A camera window on an outdoor robot is wiped by a small blade, whose holder has to be carried, guided and pressed on with 1 N at its middle. The arm lies in a slot of a swinging hub, 6.3 mm wide and 1 mm deep, which keeps it from turning, and is fixed there by one 2.2 mm tapping screw with a 4.2 mm head; from that screw, the hub's flat seat ends 4 mm down, and the holder's rounded back lies 30.5 mm down. With the blade on the glass, that back stands 0.5 mm above the plane of the seat. The holder is 4 mm wide, must rock by 2 degrees, and is kept by a 1.6 mm cross rivet 3 mm below its back, which runs in a slot 2.5 mm long toward the glass; the glass is 8.3 mm below the seat's plane. The hub swings through 70 degrees. One goes on each of 120 robots a year.

If the arm is itself the spring, no pivot or coil is needed. It is cut from 0.5 mm stainless strip, which stays springy in the rain.

The leaf is 6 mm wide. The holder pushes it away from the seat, so it bends from the edge of the screw's head, and is free over 30.5 - 2.1 = 28.4 mm. Lifted by 0.5 mm, it would press with 3 × 193,000 × 0.0625 × 0.5 / 28.4³ = 0.79 N, a fifth short of the 1 N. So the hub's designer is asked to set the seat 0.13 mm deeper, and the arm is drawn there: lifted by 0.63 mm, the leaf presses with 1 N. The stress beside the screw's head is then about 110 MPa, so it doesn't set.

At the holder, the leaf narrows to 3.5 mm and two ears are folded down over a mandrel. They stand 4.5 mm apart inside, so the 4 mm holder can rock between them but not twist. The leaf is meant to bear on the holder's back, but between the bends, which have an inside radius of 0.5 mm, it is flat for only 3.5 mm, and square edges on the holder would catch in the bends first. So the holder's designer is asked to chamfer the edges of that back by 0.5 mm: the 3 mm left between them lie on the flat, even with the holder against an ear. The rivet in its 1.7 mm holes only keeps the holder from falling out. With the leaf lifted, the ears end 3.3 mm above the glass.

The model, in FreeCAD, has the arm on the deeper seat:

```python
"""Wiper arm. A leaf spring that bears on the crown of the blade's holder, and guides it in a fork.

Drawn where it sits on the camera: x points away from the glass and z up.
The screw is at y = 112, z = 19; the seat's plane, set 0.13 deeper, is x = 65.17, and the glass x = 57.
"""

import FreeCAD as App
import Part
from FreeCAD import Vector

FORE = Vector(1, 0, 0)
LEFT = Vector(0, 1, 0)

WIPER_AT = (104, 19)
WIPER_L = 50


def mirrored(points):
    """Half an outline, completed across u = 0."""
    return [*points, *((-u, v) for u, v in reversed(points))]


def rounded_bar(x0, x1, width, z0, z1, radius):
    """A bar centred on the blade, with its two upright edges at x1 rounded."""
    bar = Part.makeBox(x1 - x0, width, z1 - z0, Vector(x0, BLADE_Y - width / 2, z0))
    edges = [e for e in bar.Edges
             if abs(e.CenterOfMass.x - x1) < 1e-4 and abs(e.CenterOfMass.z - (z0 + z1) / 2) < 1e-4]
    return bar.makeFillet(radius, edges)


WIPER_OFFSET = 8
BLADE_L = 37
BLADE_Y, BLADE_Z = WIPER_AT[0] + WIPER_OFFSET, WIPER_AT[1] - WIPER_L + 1 + BLADE_L / 2
LEAF_X, LEAF_T, LEAF_W, HOLDER_W, ROCKER_X, RIVET_D = 65.17, 0.5, 6, 4, 62.17, 1.6
FORK_W = HOLDER_W + 0.5 + 2 * LEAF_T
LEAF_SEAT = Vector(LEAF_X + LEAF_T, BLADE_Y, WIPER_AT[1])
ROCKER_SEAT = Vector(ROCKER_X, BLADE_Y + FORK_W / 2, BLADE_Z)

top, neck = WIPER_AT[1] + 4, FORK_W / 2 - 2 * LEAF_T
half = [(LEAF_W / 2, top), (LEAF_W / 2, BLADE_Z + 7), (neck, BLADE_Z + 4), (neck, BLADE_Z - 2.5)]

# Leaf, with its top corners rounded
points = [Vector(LEAF_X, BLADE_Y + u, v) for u, v in mirrored(half)]
leaf = Part.Face(Part.makePolygon(points + points[:1])).extrude(FORE * LEAF_T)
corners = [e for e in leaf.Edges
           if abs(e.CenterOfMass.z - top) < 1e-4
           and abs(abs(e.CenterOfMass.y - BLADE_Y) - LEAF_W / 2) < 1e-4]
leaf = leaf.makeFillet(1, corners)

# Fork, bent from the same sheet with an inside radius of LEAF_T
x0, z0, z1 = ROCKER_X - 2.5, BLADE_Z - 2.5, BLADE_Z + 2.5
fork = rounded_bar(x0, LEAF_X + LEAF_T, FORK_W, z0, z1, 2 * LEAF_T)
fork = fork.cut(rounded_bar(x0 - 1, LEAF_X, FORK_W - 2 * LEAF_T, z0 - 1, z1 + 1, LEAF_T))

part = leaf.fuse(fork).removeSplitter()

# Holes for the rivet and the screw
part = part.cut(Part.makeCylinder((RIVET_D + 0.1) / 2, FORK_W + 2, ROCKER_SEAT + LEFT, -LEFT))
part = part.cut(Part.makeCylinder(2.4 / 2, LEAF_T + 2, LEAF_SEAT + FORE, -FORE))

result = part
Part.show(result)
```
